Two places in a robot arm need a holder that joins a roll drive to the end of a side cheek; one design must serve both, 200 a year. Measure from the drive's axis and from the holder's rear face. The drive's 88 mm collar bears 25 mm ahead of that face, its 70 mm body passes back through, and its six M4 threads lie on a 79 mm circle at 45, 105, 165, 195, 255 and 315° from the cheek's side.

The cheek's foot lies 43 mm from the axis, 36 mm wide in one place and 48 mm in the other. It has 5.5 mm holes 11.5 mm to each side, at 6 and 19 mm, a slot for a 4 mm dowel at 12.5 mm, and a shoulder that meets the rear face. Cover posts with 2.9 mm screws end 50.5 mm to each side at 12.5 mm, 0.5 mm from the axis toward the cheek. The cover leaves 57 mm of radius. Loads reach 82 Nm in bending and 54 Nm in twist.

One outline, 25 mm deep, does everything here, so the piece is milled from 6061-T6 and the drive's seat bored through it.

The ring matches the drive's collar at 88 mm outside and 70 mm inside, which leaves 9 mm of wall for the M4 clearance holes. On the cheek's side it grows a flat 36 mm wide, the width of the narrower cheek, so it fits both places.

Four M5 screws hold the cheek. If they alone took the bending, each would see 82 / (4 × 0.0132) = 1.6 kN; the cheek's shoulder against the rear face relieves them. Their threads run through into the bore with 9.9 mm of metal on their axes, but only 43 − √(35² − 9²) = 9.2 mm at the edge nearest the middle, so the screws must reach in less than 9.2 mm to keep off the drive. The dowel hole is reamed through the 8 mm wall at the middle.

Two ears, 8 mm thick, reach out for the cover's screws and stay inside 56 mm of radius.

CAD program (CadQuery, mm):

```python
"""Ring root. Holds a roll drive at the end of the elbow's or the wrist's cheek.

The drive's axis is Z, and z = 0 is the elbow's pitch axis: the rear face lies at z = 139, the drive's collar bears at z = 164, and the cheek is on the -Y side.
"""

import math
import cadquery as cq

LEAD_IN = 0.5
CORNER = 3.5  # inside corners


def polar(radius, angle):
    return radius * math.cos(math.radians(angle)), radius * math.sin(math.radians(angle))


def bolt_circle(diameter, angles):
    return [polar(diameter / 2, a) for a in angles]


MOTOR_D = 60
HOUSING_WALL = 5
MOUNT_ANGLES = (45, 105, 165, 195, 255, 315)  # uneven, so that a drive goes in one way only

COLLAR = 15  # length of the housing's flange
COLLAR_D = 88
MOUNT_M = 4
MOUNT_CLEARANCE = 4.5
HOUSING_D = MOTOR_D + 2 * HOUSING_WALL
MOUNT_PCD = HOUSING_D + MOUNT_M + 5

ROOT_H, ROOT_ROWS, EAR_T, DOWEL = 25, (6, 19), 8, (4, 12)
J4_SEAT = 179  # from the elbow axis

# Where a cheek is screwed to the flat of its root, against a shoulder and on a dowel.
FOOT_Z = J4_SEAT - COLLAR - ROOT_H  # the shoulder
FOOT_Y = -43  # the flat
FOOT_HALF = 18  # width
SCREW_X = 11.5
FOOT_M = 5

EAR_X, EAR_Y, EAR_Z = 50.5, -0.5, 151.5  # the two hidden screws that hold the cheek's shell to the link
SHELL_HOLE = 3.4

foot_screws = [(way * SCREW_X, FOOT_Z + row) for row in ROOT_ROWS for way in (1, -1)]

base = cq.Workplane("XY", origin=(0, 0, FOOT_Z))
ring = (
    base.circle(COLLAR_D / 2).extrude(ROOT_H)
    .union(base.center(0, FOOT_Y / 2).rect(2 * FOOT_HALF, -FOOT_Y).extrude(ROOT_H))
    .union(base.center(0, EAR_Y + EAR_T / 2).rect(2 * EAR_X + 8, EAR_T).extrude(ROOT_H))
    .cut(base.center(0, FOOT_Y - 5).rect(100, 10).extrude(ROOT_H))
)

# the inside corners, where the foot and the ears meet the round
ring = (
    ring.edges("|Z")
    .filter(lambda e: abs(math.hypot(e.Center().x, e.Center().y) - COLLAR_D / 2) < 0.01)
    .fillet(CORNER)
)

# what the link needs to hold a drive, in the drive's frame
seat = cq.Plane(origin=(0, 0, J4_SEAT - COLLAR), xDir=(0, -1, 0), normal=(0, 0, 1))
ring = (
    ring.copyWorkplane(cq.Workplane(seat))
    .pushPoints([(0, 0)])
    .cskHole(HOUSING_D, HOUSING_D + 2 * LEAD_IN, 90)
    .pushPoints(bolt_circle(MOUNT_PCD, MOUNT_ANGLES))
    .hole(MOUNT_CLEARANCE)
)

# foot screws and dowel
ring = (
    ring.copyWorkplane(cq.Workplane("XZ", origin=(0, FOOT_Y, 0)))
    .pushPoints(foot_screws)
    .hole(FOOT_M, 11.5)
    .pushPoints([(0, FOOT_Z + ROOT_H / 2)])
    .hole(DOWEL[0], 9.5)
)

# ears
ring = (
    ring.copyWorkplane(cq.Workplane("XZ", origin=(0, EAR_Y, 0)))
    .pushPoints([(way * EAR_X, EAR_Z) for way in (1, -1)])
    .hole(SHELL_HOLE, EAR_T)
)

result = ring
```
